- Job: closes the gear room of a small servo, holds the upper output bearing and the pins' upper ends, and fixes the servo to its tray.
- Datum: middle of the servo's underside, z up, mm.
- Lower shell: seam at z 18.4, 32.4 x 16.6, with a 1.2 high lip standing 1.15 inside its outline.
- Tray: ears' underside at z 23.0; four rubber grommets on 39 x 8.8, each for a 4.6 hole in a 2 mm plate, pushed in from the ends. Up to 47 N up or down at each.
- Output, x 8.2: bearing 10 x 2.5 from z 28.8, up to 172 N sideways; shaft 6.0; wheel 13.3 across, z 26.0 to 28.5.
- Pins of 1.5: x -0.2, end z 31.3, gear top z 28.8; x -7.7, end z 30.2, gear top z 26.0.
- Four 1.7 tapping screws from below at ±14.2, ±6.4, tips at z 23.5.
- Horn hub above z 32.5.
- Dust, 40 °C. 50,000 a year.

Bearing and ears belong in one piece, so that the upper bearing's load reaches the tray without crossing a joint. I mould it in PA6-GF30, parted at the ears' underside, with 0.5° of draft both ways and 1.0 walls, down to 0.8 at the crown's sides.

The ears are 2.0 thick to suit the grommets. At the root, 3.3 from the hole's centre, 47 N gives 47 x 3.3 / (8.3 x 2² / 6) = 28 MPa, before counting the rib on top. A 2.0 slot opens each hole to the end.

The roof is at z 30.2, but bearing and main pin both end at 31.3, so a turret rises to 32.2 over them, cored out by two pockets. The bearing seat is 9.95, a press fit, under a 0.8 lip whose 6.2 hole leaves 0.1 round the shaft to keep dust off the balls. The other pin ends level with the roof and gets a small pip. Both pin holes leave 0.2 beyond the pin's end, so the pins can't hold the seam open.

Screw pilots are 1.35, 6 deep.

The model, in CadQuery:

```python
"""Top case."""

import math
import cadquery as cq

CASE_L, CASE_W, CORNER_R = 32.4, 16.6, 1.0
WALL, RIB, DRAFT, FLOOR_R = 1.0, 0.8, 0.5, 0.25
HIGH_SEAM = 18.4
SHOULDER_Z, ROOF_Z, TURRET_Z = 27.6, 30.2, 32.2
EDGE_R, INSIDE_R = 0.5, 0.4
FIT, LEAD_IN, BREAK = 0.05, 0.3, 0.1
CROWN_FOOT, CROWN_TOP = (-15.4, 16.0, 15.6), (-14.4, 15.9, 15.3)  # from x, to x, width
CROWN_ROOM = (-13.6, 15.1, 13.8)
COLLAR_D, COLLAR_BORE, COLLAR_H, SHAFT_HOLE = 11.3, 10.3, 0.2, 6.2
LABEL_X, LABEL_L, LABEL_W, LABEL_DEEP = -8.4, 10.4, 13.4, 0.1
GROOVE_X, GROOVE_W, GROOVE_L, GROOVE_BRIDGE = -2.0, 0.5, 4.7, 1.0
GROOVE_DEEP = 0.4
TURRET_R, NOSE_X = 7.1, 5.5  # under the horn: its nose covers the main pin and ends short of the groove
RAMP_L, RAMP_H = 2.2, 1.0
PIP_D, PIP_H = 3.6, 1.3
EARS_L, EAR_Z, EAR_T = 44.6, 23.0, 2.0
EAR_PITCH_X, EAR_PITCH_Y, EAR_HOLE, EAR_SLOT = 39.0, 8.8, 4.6, 2.0
EAR_RIB_END, EAR_RIB_H = 20.5, 0.9
EAR_RIB_W = RIB
SCREW_X, SCREW_Y = 14.2, 6.4
POST_R = 1.7
PILOT_D = 1.35
PILOT_DEEP = 6.0
STAGES = [(0.3, 10, 35), (0.3, 10, 40), (0.3, 10, 40), (0.4, 10, 32)]
CENTRES = [module * (pinion + wheel) / 2 for module, pinion, wheel in STAGES]
OUTPUT_X = 8.2
MAIN_PIN_X = OUTPUT_X - CENTRES[3]
IDLER_PIN_X = MAIN_PIN_X - CENTRES[2]
CLUSTERS = {1: (18.7, 20.8, 24.1, 1.0), 2: (22.7, 23.2, 26.0, 1.0), 3: (24.1, 24.1, 28.8, 1.5)}
END_FLOAT = 0.2
PIN_D = 1.5
PIN_BOSS_D = 3.3
PIN_GUIDE_D = PIN_D - 0.01
MAIN_PIN_Z, MAIN_PIN_L, IDLER_PIN_Z, IDLER_PIN_L = 17.8, 13.5, 20.7, 9.5
UPPER_BEARING, UPPER_BEARING_Z = (6.0, 10.0, 2.5), 28.8  # MR106, covered by the top case: bore, outside, width
RELIEF_D = 8.4
UPPER_SEAT_D = UPPER_BEARING[1] - 0.05


def above(z, x=0):
    """A workplane at height z that extrudes upward."""
    return cq.Workplane("XY", origin=(x, 0, z))


def below(z, x=0):
    """A workplane at height z that extrudes downward; its y runs the other way."""
    return cq.Workplane(cq.Plane((x, 0, z), (1, 0, 0), (0, 0, -1)))


def rounded(length, width, radius=CORNER_R):
    """A rectangle with rounded corners."""
    return cq.Sketch().rect(length, width).vertices().fillet(radius)


def drafted(z, plan, height):
    """A room: the plan drawn up from z, narrowing by the mould's draft, and rounded at its floor."""
    inset = height * math.tan(math.radians(DRAFT))
    top = plan(inset).moved(cq.Location((0, 0, height)))
    return above(z).placeSketch(plan(0), top).loft(ruled=True).faces(">Z").edges().fillet(FLOOR_R)


def room_plan(inset):
    """The inside of the case in plan: a rectangle less the four screw posts."""
    x, y = CASE_L / 2 - WALL - inset, CASE_W / 2 - WALL - inset
    post_r = POST_R + inset
    px, py = SCREW_X - post_r, SCREW_Y - post_r
    points = [
        (x, -py), (x, py), (px, py), (px, y), (-px, y), (-px, py),
        (-x, py), (-x, -py), (-px, -py), (-px, -y), (px, -y), (px, -py), (x, -py),
    ]
    return (
        cq.Sketch()
        .polygon(points)
        .vertices("not (>X or <X or >Y or <Y)")
        .fillet(post_r)
        .reset()
        .vertices(">X or <X or >Y or <Y")
        .fillet(INSIDE_R - inset)
    )


def pocket_plan(inset):
    """The pocket in the turret's nose, on the +y side of the rib over the pins."""
    return (
        cq.Sketch()
        .push([(NOSE_X, 0)])
        .circle(TURRET_R - WALL - inset)
        .push([(OUTPUT_X, 0)])
        .circle(UPPER_SEAT_D / 2 + WALL + inset, mode="s")
        .push([(0, PIN_BOSS_D / 2 + inset - CASE_W / 2)])
        .rect(CASE_L, CASE_W, mode="s")
        .reset()
        .vertices()
        .fillet(EDGE_R - inset)
    )


def bore(diameter, depth):
    """A hole upward from the origin, with a chamfer at its mouth."""
    r, c = diameter / 2, 2 * BREAK
    return (
        cq.Workplane("XZ")
        .polyline([(0, 0), (r + c, 0), (r, c), (r, depth), (0, depth)])
        .close()
        .revolve(360, (0, 0, 0), (0, 1, 0))
    )


ceiling, step = ROOF_Z - WALL, SHOULDER_Z - WALL
seat_top = UPPER_BEARING_Z + UPPER_BEARING[2]
idler_thrust, main_thrust = (CLUSTERS[n][2] + END_FLOAT for n in (2, 3))
groove_pitch, crown_side = GROOVE_L + GROOVE_BRIDGE, CROWN_FOOT[2] / 2

# Crown, with its sloping end
sections = [
    rounded(x1 - x0, width).moved(cq.Location(((x0 + x1) / 2, 0, z)))
    for z, (x0, x1, width) in ((SHOULDER_Z - EDGE_R, CROWN_FOOT), (ROOF_Z, CROWN_TOP))
]
case = cq.Workplane("XY").placeSketch(*sections).loft(ruled=True).faces(">Z").edges().fillet(EDGE_R)
foot_x0, foot_x1, foot_w = CROWN_FOOT
case = case.union(
    above(SHOULDER_Z - EDGE_R - RAMP_H, (foot_x0 + foot_x1) / 2)
    .placeSketch(rounded(foot_x1 - foot_x0, foot_w))
    .extrude(RAMP_H)
)

# Label field
case = case.cut(above(ROOF_Z - LABEL_DEEP, LABEL_X).rect(LABEL_L, LABEL_W).extrude(LABEL_DEEP))

# Groove, straight across the crown on one level: two slots and two flared ends, with three bridges between them
end_y = groove_pitch + GROOVE_BRIDGE / 2
groove = (
    above(ROOF_Z - GROOVE_DEEP, GROOVE_X)
    .moveTo(0, (GROOVE_BRIDGE + GROOVE_L) / 2)
    .rect(GROOVE_W, GROOVE_L)
    .moveTo(-GROOVE_W / 2, end_y)
    .lineTo(GROOVE_W / 2, end_y)
    .lineTo(GROOVE_W / 2, crown_side - CORNER_R)
    .tangentArcPoint((CORNER_R, CORNER_R))
    .lineTo(GROOVE_L / 2, crown_side)
    .lineTo(GROOVE_L / 2, crown_side + WALL)
    .lineTo(-GROOVE_L / 2, crown_side + WALL)
    .lineTo(-GROOVE_L / 2, crown_side)
    .lineTo(-GROOVE_W / 2 - CORNER_R, crown_side)
    .tangentArcPoint((CORNER_R, -CORNER_R))
    .close()
    .extrude(GROOVE_DEEP)
)
case = case.cut(groove).cut(groove.mirror("XZ"))

# Shell, drafted both ways from the underside of the ears; its shoulder falls away at the output's end
ramp_x = CASE_L / 2 - RAMP_L
ramp = (
    cq.Workplane("XZ")
    .polyline([
        (ramp_x - RAMP_L, SHOULDER_Z + RAMP_H),
        (ramp_x + 2 * RAMP_L, SHOULDER_Z - 2 * RAMP_H),
        (ramp_x + 2 * RAMP_L, SHOULDER_Z + RAMP_H),
    ])
    .close()
    .extrude(CASE_W, both=True)
)
shell = (
    above(EAR_Z)
    .placeSketch(rounded(CASE_L, CASE_W))
    .extrude(SHOULDER_Z - EAR_Z, taper=DRAFT)
    .faces(">Z")
    .edges()
    .fillet(LEAD_IN)
    .cut(ramp)
)
case = case.union(shell)
case = case.union(below(EAR_Z).placeSketch(rounded(CASE_L, CASE_W)).extrude(EAR_Z - HIGH_SEAM, taper=DRAFT))

# Ears with their open holes, and a rib on each
case = case.union(above(EAR_Z).placeSketch(rounded(EARS_L, CASE_W)).extrude(EAR_T, taper=DRAFT))
case = case.cut(above(EAR_Z).rarray(EAR_PITCH_X, EAR_PITCH_Y, 2, 2).circle(EAR_HOLE / 2).extrude(EAR_T))
case = case.cut(above(EAR_Z).rarray(EARS_L, EAR_PITCH_Y, 2, 2).rect(EAR_HOLE, EAR_SLOT).extrude(EAR_T))
case = case.union(
    cq.Workplane("XZ", origin=(0, 0, EAR_Z + EAR_T))
    .polyline([
        (-EAR_RIB_END, 0),
        (EAR_RIB_END, 0),
        (EAR_RIB_END - EAR_RIB_H, EAR_RIB_H),
        (-EAR_RIB_END + EAR_RIB_H, EAR_RIB_H),
    ])
    .close()
    .extrude(EAR_RIB_W / 2, both=True)
)

# Turret with its collar, and the pip over the idler pin
case = case.union(
    above(ROOF_Z, (NOSE_X + OUTPUT_X) / 2)
    .slot2D(OUTPUT_X - NOSE_X + 2 * TURRET_R, 2 * TURRET_R)
    .extrude(TURRET_Z - ROOF_Z, taper=4 * DRAFT)
    .faces(">Z")
    .edges()
    .fillet(EDGE_R)
)
case = case.union(above(TURRET_Z, OUTPUT_X).circle(COLLAR_D / 2).circle(COLLAR_BORE / 2).extrude(COLLAR_H))
case = case.union(
    above(ROOF_Z - LABEL_DEEP, IDLER_PIN_X)
    .circle(PIP_D / 2)
    .extrude(PIP_H + LABEL_DEEP)
    .faces(">Z")
    .edges()
    .fillet(EDGE_R)
)

# Gear room, and two pockets that core the turret out
case = case.cut(drafted(HIGH_SEAM, room_plan, step - HIGH_SEAM))
room_x0, room_x1, room_w = CROWN_ROOM
room_z, room_h = step - INSIDE_R, ceiling - step + INSIDE_R
post_r = POST_R + 2 * FIT
posts = (
    above(room_z)
    .rarray(2 * (SCREW_X + post_r), 2 * (SCREW_Y + post_r), 2, 2)
    .placeSketch(rounded(4 * post_r, 4 * post_r, post_r))
    .extrude(room_h, taper=-DRAFT)
)
crown_room = (
    above(room_z, (room_x0 + room_x1) / 2)
    .rect(room_x1 - room_x0, room_w)
    .extrude(room_h, taper=DRAFT)
    .cut(posts)
)
case = case.cut(crown_room)
pocket = drafted(ceiling, pocket_plan, TURRET_Z - WALL - ceiling)
case = case.cut(pocket).cut(pocket.mirror("XZ"))

# A band under the groove keeps the roof 0.8 thick there
case = case.union(below(ceiling, GROOVE_X).rect(GROOVE_W + 2 * RIB, room_w).extrude(GROOVE_DEEP + RIB - WALL))

# Seats of the gear pins
for x, face, end in (
    (IDLER_PIN_X, idler_thrust, IDLER_PIN_Z + IDLER_PIN_L),
    (MAIN_PIN_X, main_thrust, MAIN_PIN_Z + MAIN_PIN_L),
):
    case = case.union(below(ceiling, x).circle(PIN_BOSS_D / 2 - FIT).extrude(ceiling - face, taper=2 * DRAFT))
    case = case.cut(bore(PIN_GUIDE_D, end + END_FLOAT - face).translate((x, 0, face)))

# Seat of the upper bearing, under a lip that covers the balls and clears the inner ring
seat = above(UPPER_BEARING_Z, OUTPUT_X)
case = (
    case.union(seat.circle(UPPER_SEAT_D / 2 + RIB).extrude(ceiling - UPPER_BEARING_Z))
    .cut(bore(UPPER_SEAT_D, seat_top - UPPER_BEARING_Z).translate((OUTPUT_X, 0, UPPER_BEARING_Z)))
    .cut(above(UPPER_BEARING_Z, OUTPUT_X).circle(RELIEF_D / 2).extrude(seat_top + BREAK - UPPER_BEARING_Z))
    .cut(above(UPPER_BEARING_Z, OUTPUT_X).circle(SHAFT_HOLE / 2).extrude(TURRET_Z - UPPER_BEARING_Z))
)

# Pilot holes of the case screws
for sx in (-1, 1):
    for sy in (-1, 1):
        case = case.cut(bore(PILOT_D, PILOT_DEEP).translate((sx * SCREW_X, sy * SCREW_Y, HIGH_SEAM)))

result = case
```
